- One of two bars that carry the deck of a mobile robot, and the mounting for any upper unit a customer bolts on instead of the deck.
- Datum: middle of the bar, on the deck frame's top face; y runs along the robot.
- Below: two supports at y = ±184, each with an M8 bolt that comes down through the bar.
- Above: a flat deck panel lies on the bar, 25 mm over the frame. Nothing may stand above that level.
- Upper unit: M8 screws from above at y = ±250.
- Worst load: 70 kg resting on a single one of those screws.
- Service hatches lie on both sides, so narrow is better. Length available: 670 mm.
- Indoors, dry. 400 a year.

A straight bar with four holes needs no more than sawn flat bar and one milling set-up. I take 6061-T6, 20 × 25 mm, standing on edge so that its height fills the gap between frame and panel.

At y = ±184 the bolt heads sink into counterbores 14 mm wide and 9 mm deep, below the panel. These are the weakest sections. With 687 N on one end thread, 66 mm further out, the moment is 45 N·m. The cut section has about 750 mm³ left, so the stress is 60 MPa, a quarter of the yield strength.

The M8 threads at ±250 go right through, so a customer's screw can use up to 25 mm of thread; a longer one would meet the frame below. The bar is 560 mm long, which leaves 30 mm beyond each thread.

The part in build123d (millimetres):

```python
"""Deck rail."""

from build123d import *

Z_RIM = 262
Z_DECK = 295
DECK_T = 5
CASTER_Y = 232
CLEAR = {3: 3.4, 4: 4.5, 5: 5.5, 6: 6.6, 8: 9, 10: 11}
COUNTERBORE = {5: (10, 5.5), 6: (11, 6.5), 8: (14, 9)}


def two(x, y, centre=(0, 0)):
    return [(centre[0] + i * x, centre[1] + i * y) for i in (-1, 1)]


BRACKET_POST = (-48, -48)
POST_Y = CASTER_Y + BRACKET_POST[1]
FRAME_T = 3
Z_FRAME = Z_RIM + FRAME_T
Z_PANEL = Z_DECK - DECK_T
RAIL_W, RAIL_H, RAIL_L = 20, Z_PANEL - Z_FRAME, 560
RAIL_HOLES, PAYLOAD_HOLES = two(0, POST_Y), two(0, 250)
ABOVE = (Align.CENTER, Align.CENTER, Align.MIN)


def up(x, y, z, angle=0):
    return Location((x, y, z), (0, 0, angle))


with BuildPart() as rail:
    Box(RAIL_W, RAIL_L, RAIL_H, align=ABOVE)
    with Locations(*[up(x, y, RAIL_H) for x, y in RAIL_HOLES]):
        CounterBoreHole(CLEAR[8] / 2, COUNTERBORE[8][0] / 2, COUNTERBORE[8][1])
    with Locations(*PAYLOAD_HOLES):
        Hole(8 / 2)  # M8 threads for an upper unit, which takes the deck panel's place

result = rail.part
```
